A spring balancer pulls on a robot's arm through a round rod. This part joins the rod to a pivot pin on the arm.

Datum: the pin's axis, at the middle of the fork that holds it.

- The pin's bush is 48 mm outside and 40 mm long. It is pressed into this part.
- The fork's slot is 44 mm wide. Its floor lies 40 mm from the pin's axis, on the side away from the rod when the arm is upright.
- The rod is 40 mm thick up to a shoulder 56 mm from the pin's axis. Beyond that come a relief, 6 mm long and 19.5 mm thick, and an M24 × 3 thread that runs from 50 to 25 mm from the axis.
- Pull: 7 to 19.2 kN, rising and falling with every swing of the arm, never reversing.
- From its position with the arm upright, the part rocks about the pin by up to 97° one way and 82° the other.
- Volume: 3,000 a year. Outdoor use is not expected.

A pull that pulses up to 19.2 kN needs even walls round the bush and a straight path into the rod. Ductile iron, sand cast with its bore cored to 43 mm, gives that shape. Only the faces, bore and thread are machined.

The eye is 40 mm thick, which leaves 2 mm a side in the fork. Its rounded end stays within 38 mm of the pin's axis, so it rocks clear of the slot's floor. The walls beside the 48 mm bore are 12 mm: 2 × 12 × 40 = 960 mm², so 20 MPa.

The neck is 40 mm square and meets the rod's shoulder squarely at 56 mm. Round the M24 thread it keeps about 1,150 mm², or 17 MPa. The thread is cut right through into the bore, so the tap has a free exit and the rod engages over 25 mm, about one diameter.

The part in CadQuery (millimetres):

```python
"""Rod eye."""

import cadquery as cq

LEAD_IN = 0.5

EYE_WIDTH = 40
EYE_NECK = 56
EYE_R = 36

EYE_PLAN = [(-20, -EYE_NECK), (20, -EYE_NECK), (20, -34), (EYE_R, -18), (EYE_R, EYE_R), (-EYE_R, EYE_R), (-EYE_R, -18), (-20, -34)]

casting = (
    cq.Workplane("XY")
    .workplane(offset=-EYE_WIDTH / 2)
    .polyline(EYE_PLAN)
    .close()
    .extrude(EYE_WIDTH)
    .edges("|Z")
    .filter(lambda e: abs(e.Center().y + 34) < 0.1)
    .fillet(12)
    .edges("|Z")
    .filter(lambda e: abs(e.Center().y + 18) < 0.1)
    .fillet(30)
    .edges("|Z")
    .filter(lambda e: abs(e.Center().y - EYE_R) < 0.1)
    .fillet(EYE_R - 1)
)

# bore with a lead-in
r = 48 / 2
bore = (
    cq.Workplane("XZ")
    .polyline([
        (0, EYE_WIDTH / 2),
        (r + LEAD_IN, EYE_WIDTH / 2),
        (r, EYE_WIDTH / 2 - LEAD_IN),
        (r, -EYE_WIDTH / 2),
        (0, -EYE_WIDTH / 2),
    ])
    .close()
    .revolve(360, (0, 0, 0), (0, 1, 0))
)

# thread at its major diameter, through to the bore
thread = cq.Workplane("XZ", origin=(0, -EYE_NECK, 0)).circle(24 / 2).extrude(-36)

result = casting.cut(bore).cut(thread)
```
